- Identifies a micro servo by its type and mass class, readable at arm's length.
- Goes on one long side of the plastic housing. Measured from the housing's base, that face is 22 mm long and free from 0 to 16 mm, the height of the mounting face.
- A joint crosses the face at 5.1 mm. Above it the face leans inward by 0.5 degrees, below it by 1.5 degrees.
- The housing slides into a panel opening that leaves 0.25 mm on each side, and the label must survive that.
- Handled with greasy fingers; 0 to 55 degrees C.
- One per servo, 1,000,000 a year.

The tight limit is thickness: 0.25 mm a side in the panel opening. A 0.1 mm self-adhesive film leaves 0.15 mm. PET film suits this better than paper, since it does not tear or soak up grease when the housing slides in.

The outline is a rectangle, 17.5 x 13.5 mm, which uses most of the free face for print and keeps over 2 mm from each end. At that height it has to cross the joint, and a thin film follows the small change of slope there. The corners are rounded to 0.5 mm, because a sharp corner is where a label starts to lift.

A steel-rule die cuts the shape from a roll. That tool is cheap and fast enough for a million a year.

CAD program (build123d, mm):

```python
"""Label, drawn lying flat with its adhesive side at z = 0 and y up the housing; the origin is its middle, 8.95 mm above the housing's base."""

from build123d import *

LABEL_L = 17.5
LABEL_H = 13.5
LABEL_T = 0.1
LABEL_R = 0.5

with BuildPart() as label:
    with BuildSketch():
        RectangleRounded(LABEL_L, LABEL_H, LABEL_R)
    extrude(amount=LABEL_T)

result = label.part
```
